One design is to close both ends of the battery bay in a plane's round foam pod. Positions are across (port +) and up from the pod's axis, in mm.

- Foam: a groove of 46.1 radius, 3.2 wide, in a bore of 45.
- Frame sides: tabs 3 × 6 at ±11.5, from 33 to 39 up.
- Battery tray: tabs 10 × 3 at ±20, underside at −26.
- Front only: a camera plate's tab, 24 × 3, underside at −31; a hatch tongue 14 high at mid-height, from 40 outward to port.
- Rear only: a board plate's tab, 3 × 10, at −32.5, 10 up.
- Camera mounts: M3 screws at ±31, −15, turned from outside only.

Leads pass about 25 up, and cooling air through the middle. At 4 g the tray brings 23 N and the camera 12 N. It shows through a clear dome, so it should be dark. 6,000 a year.

Every neighbour arrives as a tab or a screw, so a flat disc with openings is enough. Laser-cut 3 mm plywood fits the groove, needs no tool and can be glued on all sides; black paint keeps it dark.

- The disc has a radius of 46 mm. It stands 1 mm into the foam beyond the bore, which holds it fore and aft.
- Each tab has an opening 0.2 mm larger than itself. Front and rear openings are all cut in both discs: unused slots cost nothing, while a second part would have to be kept apart at the bench.
- The camera screws can't be held from behind once the pod is closed. Two 4.3 mm holes therefore take tee nuts, pressed in from the battery's side, so that the screws pull them tighter.
- A 46 × 30 mm window passes the air, and a 40 × 9 mm slot above it the leads.
- A notch in the port edge, 15 mm high, receives the hatch's tongue.

The model, in FreeCAD:

```python
"""Pod former. It lies flat, centred on the pod's axis: x to port, y up, z forward. Names in Z are heights, laid off along y."""

import FreeCAD as App
import Part
from FreeCAD import Vector

PLY = 3  # all plywood
GLUE = 0.1  # bond line
TONGUE_X = 40
TONGUE_H = 14
FRAME_X = 10  # inner faces of the sides
FORMER_R = 46
SPINE_LOW = 33
SPINE_TAB = 6
TRAY_Z = -26
TRAY_W = 68
TRAY_TAB_X = 20
TAB_W = 10
CAMERA_PLATE_Z, CAMERA_TAB_W = -31, 24
WALL_TAB_Z = 10
END_SCREWS = [(way * 31, -15) for way in (1, -1)]  # across and up, for the camera mounts
INSERT_HOLE = 4.3


def span(x0, x1, y0, y1):
    """A rectangular cutter by its edges, 1 mm proud of the ply on both sides."""
    return Part.makeBox(x1 - x0, y1 - y0, PLY + 2, Vector(x0, y0, -1))


def opening(x, y, width, height, radius=0):
    """A rectangular cutter by its centre, with its corners rounded if a radius is given."""
    box = span(x - width / 2, x + width / 2, y - height / 2, y + height / 2)
    if radius:
        box = box.makeFillet(radius, [e for e in box.Edges if e.BoundBox.ZLength > 1])
    return box


SLOT = PLY + 0.2
TAB_SLOT = TAB_W + 0.2

cutters = [opening(0, -3, 46, 30, 10)]
for x, y in END_SCREWS:
    cutters.append(Part.makeCylinder(INSERT_HOLE / 2, PLY + 2, Vector(x, y, -1)))
cutters.append(opening(0, 25.5, 40, 9, 4))  # way for the leads
for way in (1, -1):
    cutters.append(opening(way * (FRAME_X + PLY / 2), SPINE_LOW + SPINE_TAB / 2, SLOT, SPINE_TAB + 0.2))
    cutters.append(opening(way * TRAY_TAB_X, TRAY_Z + PLY / 2, TAB_SLOT, SLOT))
cutters.append(opening(0, CAMERA_PLATE_Z + PLY / 2, CAMERA_TAB_W + 0.2, SLOT))
cutters.append(opening((PLY - TRAY_W) / 2, WALL_TAB_Z, SLOT, TAB_SLOT))  # for the board plate
cutters.append(span(TONGUE_X - GLUE, FORMER_R + 1, -TONGUE_H / 2 - 0.5, TONGUE_H / 2 + 0.5))  # for the hatch's tongue

former = Part.makeCylinder(FORMER_R, PLY).cut(cutters)

result = former
Part.show(result)
```
